Along the right edge of a small quadcopter's rear electronics bay, a guard must keep grass and knocks off the boards and carry one side of a video transmitter. Measured from the frame centre and the top of the bay's floor plate, it fits on two knurled standoffs, 5 mm in diameter and 25 mm tall, at (15, 25.5) and (16, 72.5), and supports the transmitter 8 mm up at its M2 screws at (10, 38) and (10, 58), which pass through 2.2 mm holes in the floor plate; another fitting occupies the rear standoff from 8 mm upwards. It should push on by hand without screws, stay put under motor vibration, and be made 500 times a year.

At 500 a year a mould does not pay, and the upper collar, with a gap beneath it, would complicate one. Powder printing in PA12 builds it without supports and gives a nylon that can flex as a spring.

A straight wall, 2 mm thick, joins two collars of 8.5 mm. Each bore is 4.8 mm across against the 5 mm standoff, and a slit frees a 1.1 mm spring that bends as the collar goes on. A conical lead-in starts it. The collars stand upright in the print, so the springs bend along the layers.

The front standoff is free higher up, so a spine carries a second collar from 18 to 24 mm. Its bore is 5.4 mm: it only steadies the guard and adds no push-on force. The rear collar stops at 8 mm, below the next fitting.

Two bosses inside the wall, also 8 mm high with 2.2 mm holes, carry the transmitter.

A wall only 8 mm high would not guard the transmitter: it would end level with the board's underside, and if it curved in between the standoffs to x = 13 mm, a board 30 mm wide would overhang it by 2 mm. So the wall runs outside the board, with its inner face at x = 15.5 mm, 0.5 mm clear of the edge. It stands 24 mm high from the spine to y = 63 mm, where the board ends, and drops to 8 mm from there to the rear collar, clear of the next fitting. The bosses' webs reach out to the wall, and a low rib between them braces its foot.

CAD program (OpenSCAD, mm):

```openscad
// Right side guard. A wall between the front and the rear standoff, high beside the video transmitter. It grips each by one collar; the upper collar only steadies it.

$fn = 96;
eps = 0.01;

M2_CLEAR = 2.2;
STANDOFF_D = 5;
POST = [15, 25.5];
TAIL_POST = [16, 72.5];
TRANSMITTER_Y = 48;  // standard mini pattern, M2; boards to 30 x 30 lie on the side guards' bosses
TRANSMITTER_PITCH = 20;
TRANSMITTER_SCREWS = [for (s = [-1, 1]) [TRANSMITTER_PITCH / 2, TRANSMITTER_Y + s * TRANSMITTER_PITCH / 2]];
COLLAR_D = 8.5;
LEAD_IN = 0.4;
COLLAR_GRIP = STANDOFF_D - 0.2;
COLLAR_SPRING_T = 1.1;  // nylon bends where TPU would stretch
COLLAR_SLIT = 0.6;
COLLAR_PLAY = 0.1;  // opposite the spring, for the standoffs' spacing
COLLAR_SLIP = STANDOFF_D + 0.4;
FRONT_SPRING = [-70, 165];
REAR_SPRING = [55, 185];
SKIRT_H = 8;
SKIRT_WALL = 2;
SKIRT_FACE_X = 15.5;  // the wall's inner face, 0.5 outside a 30 mm board
SKIRT_START = 29;  // in y, from collar to collar; the wall is high up to the step, where the board ends
SKIRT_STEP = 63;
SKIRT_END = 69;
SKIRT_TOP_COLLAR = [18, 24];  // from and to, above the bay's floor plate
SKIRT_SPINE_SIZE = [6, 4];  // joins the two collars behind the standoff
SKIRT_SPINE_Y = 5;
SKIRT_SPINE_R = 1;
SKIRT_RIB_AT = [14.5, 48];  // braces the wall's foot between the bosses
SKIRT_RIB_SIZE = [3.5, 1.5, 5];
SKIRT_BOSS_D = 4.4;  // inside the wall and as high as the lower collars, for the video transmitter
SKIRT_BOSS_WEB = 6;

// The oval bore, slit and lead-in of a right-hand collar of diameter d, which goes on with z = 0 first.
module collar_room(d, height, bearings) {
    spring = bearings[0];
    slit = bearings[1];
    far = d / 2 - COLLAR_SPRING_T;
    near = STANDOFF_D / 2 + COLLAR_PLAY;
    translate([0, 0, -eps])
        linear_extrude(height + 2 * eps) {
            rotate(spring)
                hull()
                    for (x = [COLLAR_GRIP / 2 - near, far - COLLAR_GRIP / 2])
                        translate([x, 0]) circle(d = COLLAR_GRIP);
            rotate(slit)
                translate([0, -COLLAR_SLIT / 2])
                    square([d / 2 + COLLAR_SLIT, COLLAR_SLIT]);
        }
    translate([0, 0, -eps])
        cylinder(h = 4 * LEAD_IN + eps, r1 = COLLAR_GRIP / 2 + LEAD_IN + eps / 2, r2 = COLLAR_GRIP / 2 - LEAD_IN);
}

module wall(end) {
    translate([SKIRT_FACE_X, SKIRT_START])
        square([SKIRT_WALL, end - SKIRT_START]);
}

module low_profile() {
    difference() {
        union() {
            wall(SKIRT_END);
            for (place = [POST, TAIL_POST])
                translate(place) circle(d = COLLAR_D);
            for (screw = TRANSMITTER_SCREWS)
                translate(screw) {
                    circle(d = SKIRT_BOSS_D);
                    translate([0, -SKIRT_BOSS_D / 2]) square([SKIRT_BOSS_WEB, SKIRT_BOSS_D]);
                }
        }
        for (screw = TRANSMITTER_SCREWS)
            translate(screw) circle(d = M2_CLEAR);
    }
}

module high_profile() {
    translate(POST + [0, SKIRT_SPINE_Y])
        offset(r = SKIRT_SPINE_R)
            square(SKIRT_SPINE_SIZE - 2 * [SKIRT_SPINE_R, SKIRT_SPINE_R], center = true);
    wall(SKIRT_STEP);
}

module top_collar() {
    low = SKIRT_TOP_COLLAR[0];
    high = SKIRT_TOP_COLLAR[1];
    translate([POST[0], POST[1], low])
        linear_extrude(high - low)
            difference() {
                circle(d = COLLAR_D);
                circle(d = COLLAR_SLIP);
            }
}

module skirt() {
    difference() {
        union() {
            linear_extrude(SKIRT_H) low_profile();
            linear_extrude(SKIRT_TOP_COLLAR[1]) high_profile();
            top_collar();
            translate([SKIRT_RIB_AT[0], SKIRT_RIB_AT[1], SKIRT_RIB_SIZE[2] / 2])
                cube(SKIRT_RIB_SIZE, center = true);
        }
        translate(POST) collar_room(COLLAR_D, SKIRT_H, FRONT_SPRING);
        translate(TAIL_POST) collar_room(COLLAR_D, SKIRT_H, REAR_SPRING);
    }
}

skirt();
```
